A quadcopter's four arms are clamped between two plates, and this is the upper one. Positions are from the craft's centre, x left, y aft, in mm.

- The arms are 4 mm thick and lie at 35° to the x axis. Their M3 bolts pass through at (±58.4, ±43.9) and (±25.6, ±21) into the lower plate, which is 2 mm thick.
- Rotor thrust is 13 N upward on each arm at (±126, ±99).
- M3 threads, entered from above: a flight controller on a 30.5 mm square; the shell and a 0.2 kg payload at (±34.5, 0); the nose cowl at (±19, -37).
- Nothing on this plate may stand more than 1.5 mm into the gap between the plates.
- A transmitter on the lower plate begins at y = 51.5 on the centreline and stands higher than this plate.
- Quantity: 200 a year.

Thrust lifts the arms against this plate, so it reaches as far out as the clamping does: four stubs end 80 mm from the centre, 7 mm beyond the outer bolts. It is 2 mm 6061-T6, drilled and routed, the same sheet as its partner.

At the centreline, two rotors bring 2 × 13 × 126 = 3,280 N mm. The plates' mid-planes are 6 mm apart, so this one carries 546 N. Only two bars of 8 x 2 mm cross there, and they see 17 MPa, which leaves room for a central window and two side windows.

The plate ends at y = ±23 on the centreline, well clear of the transmitter. In front, its edge runs forward on both sides to take the cowl's screws.

Two millimetres gives only four turns of M3 thread. The eight threaded places are therefore 4.2 mm holes for steel press nuts, put in from below so that the screws pull them tighter. The arms' bolts get plain 3.2 mm holes.

The part in CadQuery (millimetres):

```python
"""Top plate. Clamps the arms' roots, and carries the flight controller, the cowl and the cover."""

import math
import cadquery as cq

QUADRANTS = [(-1, -1), (1, -1), (1, 1), (-1, 1)]  # front right, front left, rear left, rear right
SIDES = (-1, 1)
M3_CLEAR = 3.2
PRESS_NUT_HOLE = 4.2
ARM_ANGLE = 35
ROOT_BOLT_UV = (73, 2.5)
INNER_BOLT_UV = (33, 2.5)
ARM_EDGE, STUB_END, STUB_EDGE, STUB_FLARE = -8, 80, 11, (60, 16.6)
WINDOW_R = 2.5
PLATE_T = 2
STACK = 30.5  # the usual M3 board pattern
STACK_AT = [(sx * STACK / 2, sy * STACK / 2) for sx, sy in QUADRANTS]
SHOULDER_SCREWS = [(s * 34.5, 0) for s in SIDES]  # they hold the cover, and a payload's saddle over it
COWL_SCREWS = [(s * 19, -37) for s in SIDES]
CENTRE_WINDOW = [(6, -15), (15, -6), (15, 6), (6, 15)]
SIDE_WINDOW_X, SIDE_WINDOW_END, SIDE_WINDOW_L = 20.5, 29.5, 17


def polar(u, v, sx=1, sy=1):
    """A point of an arm in the craft's plan."""
    c, s = math.cos(math.radians(ARM_ANGLE)), math.sin(math.radians(ARM_ANGLE))
    return sx * (u * c - v * s), sy * (u * s + v * c)


def both(half):
    """The corners of a symmetric outline from those of its left half."""
    return [*half, *((-c[0], *c[1:]) for c in reversed(half) if c[0])]


def stub(sx, sy):
    """The corners of one stub, from the flank outward and back."""
    return [(*polar(u, v, sx, sy), r) for u, v, r in ((42.5, ARM_EDGE, 3), (STUB_END, ARM_EDGE, 1.5), (STUB_END, STUB_EDGE, 1.5), (*STUB_FLARE, 2))]


def on_arms(uv):
    return [polar(*uv, sx, sy) for sx, sy in QUADRANTS]


edge = [(11, -23, 4), (14, -42.5, 4), *reversed(stub(1, -1)), *stub(1, 1), (28, 35, 6), (14, 23, 6)]
corners = both(edge)
plate = cq.Workplane("XY").polyline([(x, y) for x, y, r in corners]).close().extrude(PLATE_T)
for x, y, r in corners:
    plate = plate.edges(cq.selectors.NearestToPointSelector((x, y, PLATE_T / 2))).fillet(r)

centre_window = (
    cq.Workplane("XY")
    .polyline(both(CENTRE_WINDOW))
    .close()
    .extrude(PLATE_T)
    .edges("|Z")
    .fillet(WINDOW_R)
)
side_windows = (
    cq.Workplane("XY")
    .pushPoints([(s * (SIDE_WINDOW_X + SIDE_WINDOW_END) / 2, 0) for s in SIDES])
    .rect(SIDE_WINDOW_END - SIDE_WINDOW_X, SIDE_WINDOW_L)
    .extrude(PLATE_T)
    .edges("|Z")
    .fillet(WINDOW_R)
)

result = (
    plate.cut(centre_window)
    .cut(side_windows)
    .faces(">Z")
    .workplane(origin=(0, 0, 0))
    .pushPoints([*on_arms(ROOT_BOLT_UV), *on_arms(INNER_BOLT_UV)])
    .hole(M3_CLEAR)
    .pushPoints([*STACK_AT, *SHOULDER_SCREWS, *COWL_SCREWS])
    .hole(PRESS_NUT_HOLE)
)
```
